Design the housing that holds the locating bearing of a tilting cradle in a cooking machine. Datum: the tilt axis and the outer face of a 10 mm stainless plate, outward positive.

- Plate: 100 mm bore, with a 20° lead-in 2.5 mm long at the outer face; four M8 threads on a 120 mm circle, at 45°.
- Bearing: self-aligning, 40 x 80 x 18, from -4 to +14. A flat cover, 140 mm across with a 70 mm bore, retains its outer ring with the same four screws.
- Shaft seal: 45 x 62 x 8. Its 45 mm journal runs from -32 to -5.5.
- Room: cradle screw heads reach -24; a lever sweeps past at +28; fixed pins stand 79.5 mm from the axis.

Radial load is 2.4 kN at most, over a slow 135° swing. The inner side is steamy and hosed down, and no water may pass the shaft or the plate's bore. Yearly need: 200.

One bearing, one shaft seal and one plate joint share an axis, so I turn and bore everything from stainless 304 bar, which needs no coating in the wet.

A 140 × 14 mm flange seats on the plate, with four 9 mm holes for the M8 screws. Its 99.88 mm spigot centres in the bore and reaches to -16, 8 mm short of the cradle's screw heads.

The bearing slides into an 80.02 mm bore and ends flush with the flange, where the cover holds it. At 2.4 kN the seat sees 2,400 / (80 × 17.2) = 1.7 MPa. Its shoulder is open to 70 mm, so only the outer ring touches.

The seal sits in a 62 mm bore at the wet end, against a 2.5 mm web. A groove with a 96 mm floor takes a 95 × 2.5 O-ring; the 2 mm gap to the plate squeezes it by 20%. The groove starts at -3.8, past the lead-in.

The model, in CadQuery:

```python
"""Tilt housing."""

import cadquery as cq

CLEAR = {3: 3.4, 4: 4.5, 5: 5.5, 6: 6.6, 8: 9, 10: 11, 12: 13.5}

PLATE_BORE = 100
TILT_BEARING, TILT_SEAL = (40, 80, 18), (45, 62, 8)  # 1208, self-aligning
TILT_HOUSING_Z = (-16, 14)

TILT_SEAT = TILT_HOUSING_Z[1] - TILT_BEARING[2]  # the bearing's inner face
TILT_BORE_R = 40.01
SPIGOT_R = PLATE_BORE / 2 - 0.06
O_GROOVE = (-7.2, -3.8)


def housing_outline(sunk, top):
    """sunk shifts both seats and the spigot's end toward the wet side, here by 0; top is the flange's thickness."""
    seat, end = TILT_SEAT - sunk, TILT_HOUSING_Z[0] - sunk
    return [(35, seat), (TILT_BORE_R, seat), (TILT_BORE_R, top - 0.8), (40.8, top), (69, top), (70, top - 1), (70, 0), (SPIGOT_R, 0),
            (SPIGOT_R, O_GROOVE[1]), (48, O_GROOVE[1]), (48, O_GROOVE[0]), (SPIGOT_R, O_GROOVE[0]), (SPIGOT_R, end + 1), (49, end),
            (31.8, end), (31, end + 0.8), (31, end + TILT_SEAL[2]), (27, end + TILT_SEAL[2]), (27, seat - 1.5), (35, seat - 1.5)]


TILT_HOUSING = housing_outline(0, TILT_HOUSING_Z[1])

housing = cq.Workplane("XZ").polyline(TILT_HOUSING).close().revolve(360, (0, 0), (0, 1))

screw_holes = (
    cq.Workplane("XY")
    .polarArray(120 / 2, 45, 360, 4)
    .circle(CLEAR[8] / 2)
    .extrude(TILT_HOUSING_Z[1])
)

result = housing.cut(screw_holes)
```
